Design the upright that hangs one wheel drive from the side beam of a small outdoor rover.

- Datum: the beam's axis, level, 92 mm above the ground. The beam is 20 mm square and its end butts on the upright.
- Two angle brackets hold that joint, one above and one below the beam. Each has one M4 screw into the upright's beam-side face, 20 mm above and 20 mm below the datum, on the centreline.
- The wheel drive sits on the outer face. Two M4 screws come through the upright from the inner face, 14 mm and 54 mm below the datum. The drive's plate is flat.
- Load at the tyre's contact, 46 mm outboard of the upright's centreline: 31 N upward and 31 N sideways.
- Keep at least 20 mm above the ground.
- Dry outdoor use; four a year.

The upright needs a threaded fixing on one face and through holes across the other two. A 20 x 20 mm slot profile in 6063-T6 gives the first for nothing: slot nuts take the bracket screws, and slide to the right height. It also matches the beam's width, so the brackets sit flush.

I saw it 95 mm long. It runs from 30 mm above the datum, 10 mm past the upper bracket screw, to 65 mm below it, 11 mm past the lower drive screw. That leaves 27 mm to the ground.

The only machining is two 4.5 mm holes straight across, 11 and 51 mm from the lower end. They pass through the middle of the slots, so the screw heads need washers wide enough to bridge 6 mm, and only a moderate torque. Tumbling takes off the burrs. With four pieces a year, a saw stop and a drill jig are all the tooling.

CAD program (build123d, mm):

```python
"""Post, standing upright. z = 0 is its lower end, 65 mm below the beam's axis; the drive's holes run along x, the beam along y.

AXLE_Z (the wheel's axle) and POST_TOP are heights above the ground.
"""

from build123d import *

M4_CLEAR = 4.5
PROFILE, PROFILE_R = 20, 1.5
HALF = PROFILE / 2
SLOT, LIP, SLOT_ROOM, SLOT_DEPTH, CORE_HOLE = 6, 1.6, 11.4, 5.7, 5
AXLE_Z = 58
POST_L = 95
POST_TOP = 122
STANDOFF_UP = 20
POST_HOLES = [AXLE_Z + a * STANDOFF_UP - POST_TOP + POST_L for a in (-1, 1)]


def profile_section():
    floor = HALF - SLOT_DEPTH
    side = [(SLOT / 2, HALF), (SLOT / 2, HALF - LIP), (SLOT_ROOM / 2, HALF - LIP), (SLOT_ROOM / 2, floor + (SLOT_ROOM - SLOT) / 2), (SLOT / 2, floor)]
    with BuildSketch() as section:
        RectangleRounded(PROFILE, PROFILE, PROFILE_R)
        with PolarLocations(0, 4):
            Polygon(*[(-x, y) for x, y in side], *side[::-1], align=None, mode=Mode.SUBTRACT)
        Circle(CORE_HOLE / 2, mode=Mode.SUBTRACT)
    return section.sketch


with BuildPart() as post:
    extrude(profile_section(), amount=POST_L)
    with BuildSketch(Plane.YZ):
        with Locations(*[(0, z) for z in POST_HOLES]):
            Circle(M4_CLEAR / 2)
    extrude(amount=HALF, both=True, mode=Mode.SUBTRACT)

result = post.part
```
